- A belt pulley in a robot's forearm is open on its outer side. This piece keeps the belt on there, and holds the pulley on its shaft.
- The pulley measures Ø43.4 over its teeth and has a Ø8 bore with a keyway. Its fixed flange on the far side is Ø49.4.
- The shaft ends 0.2 mm below the pulley's face and has an M3 thread in its centre. The screw's button head is Ø5.7 and 1.65 high.
- The screw's pull must reach the pulley, not the shaft's end.
- A cast cover lies 6 mm from the pulley's face, and castings vary by 1.5 mm.
- Speed up to 2,750 rpm; the belt only brushes the edge.
- Dry room, 1,000 a year.

A plain disc does both jobs. At Ø49.4 it matches the pulley's other flange and stands 3 mm above the teeth, so the belt meets a rim that turns with it and never the fixed cover.

The screw's head is smaller than the pulley's bore, so the disc has to bridge the gap and pass the pull outward. That calls for steel: 1.5 mm DC01, laser-cut and zinc plated. Disc and head together take 3.15 mm of the 6 in front of the pulley. That leaves 2.85, enough for a casting that is 1.5 mm out.

The centre hole is Ø3.4, a normal clearance for M3. The disc carries no drive torque, so it needs no key.

The model, in CadQuery:

```python
"""J5 pulley cap."""

import math
import cadquery as cq

CLEAR = {3: 3.4, 4: 4.5, 5: 5.5, 6: 6.6, 8: 9, 10: 11}
BELT_PITCH = 5
BELT_LINE = 0.57
J5_TEETH = 28
LIP = 3  # how far the flange stands over the teeth
THICK = 1.5


def pitch_r(teeth):
    return teeth * BELT_PITCH / math.tau


def pulley_r(teeth):
    return pitch_r(teeth) - BELT_LINE


result = (
    cq.Workplane("XY")
    .circle(pulley_r(J5_TEETH) + LIP)
    .circle(CLEAR[3] / 2)
    .extrude(THICK)
)
```
